- Anchors the lower end of a gear pin in the plastic deck of a small servo, and carries the end of the lowest gear on that pin.
- Datum: upper face of the deck, on the pin's axis.
- Deck: 1.6 mm thick, glass-filled nylon, with a moulded hole for the seat, 4.47 mm across, give or take 0.1. A motor can lies against its underside and partly covers the hole, so nothing may stick out below.
- Pin: hardened, 2.0 mm, held tight, with its lower end 1.4 mm below the datum.
- Gear: turns on the pin at up to 3,600 rpm, in grease. Its end face, 3.3 mm across, runs 0.4 mm above the datum; the wheel round it lies 0.1 mm higher.
- Side load from the pin at stall: about 115 N.
- The shop has no reamer for a press fit on a 2 mm pin.
- Needed: 50,000 a year.

Pressed straight into the deck, the pin would bear on 2 x 1.6 mm of nylon: 36 MPa on average, before any tilting. A seat 4.5 mm across and 1.4 mm deep, 1.1 of it above the chamfer, brings that to 23 MPa. The flange, 6 mm across, rests on the deck and resists the tilt.

Free-cutting brass suits it. It turns quickly from bar, grips a hard pin without cracking, and makes a good greased face for the gear above. The flange is 0.4 mm thick, which sets the gear's height directly.

The spigot ends 0.2 mm inside the deck, clear of the motor. A 0.3 mm chamfer leads it into the plastic. Left smooth, a 4.5 mm spigot would be only 0.03 mm over its hole, and 0.07 loose in the largest one, 4.57 mm. So a straight knurl is rolled on the 1.1 mm above the chamfer, with 36 ridges, 4.65 mm across the crests and 4.3 across the roots. The crests stand 0.08 over the largest hole. The roots stay 0.07 under the smallest, 4.37 mm, so only the ridges bite into the plastic. The bore is 1.98 mm, 0.02 under the pin, and a round broach sizes it, since no reamer will.

The model, in build123d:

```python
"""Deck seat. Its flange stands on the deck, at z = 0, and carries the first gear."""

from build123d import *

LEAD_IN = 0.3
DECK_SEAT_BORE = 1.98
DECK_SEAT_D, DECK_SEAT_L, SEAT_FLANGE_D, SEAT_FLANGE_T = 4.5, 1.4, 6.0, 0.4
KNURL_D, KNURL_ROOT_D, KNURL_RIDGES = 4.65, 4.3, 36  # straight, 0.4 pitch, rolled on the spigot's 4.5


def turned(profile):
    """Half section in the xz plane, from (diameter, height) corners."""
    with BuildSketch(Plane.XZ) as section:
        Polygon(*[(d / 2, z) for d, z in profile], align=None)
    return section.sketch


with BuildPart() as seat:
    revolve(turned([(DECK_SEAT_BORE, -DECK_SEAT_L), (DECK_SEAT_D - 2 * LEAD_IN, -DECK_SEAT_L), (KNURL_D, LEAD_IN - DECK_SEAT_L), (KNURL_D, 0),
                    (SEAT_FLANGE_D, 0), (SEAT_FLANGE_D, SEAT_FLANGE_T), (DECK_SEAT_BORE, SEAT_FLANGE_T)]), Axis.Z)
    groove = (KNURL_D - KNURL_ROOT_D) / 2 + 0.02  # a little deeper than the knurl, to cut clear of the crests
    with BuildSketch():  # 90 degree grooves between the knurl's ridges
        with PolarLocations(0, KNURL_RIDGES):
            Polygon((KNURL_ROOT_D / 2, 0), (KNURL_ROOT_D / 2 + groove, -groove), (KNURL_ROOT_D / 2 + groove, groove), align=None)
    extrude(amount=-DECK_SEAT_L, mode=Mode.SUBTRACT)

result = seat.part
```
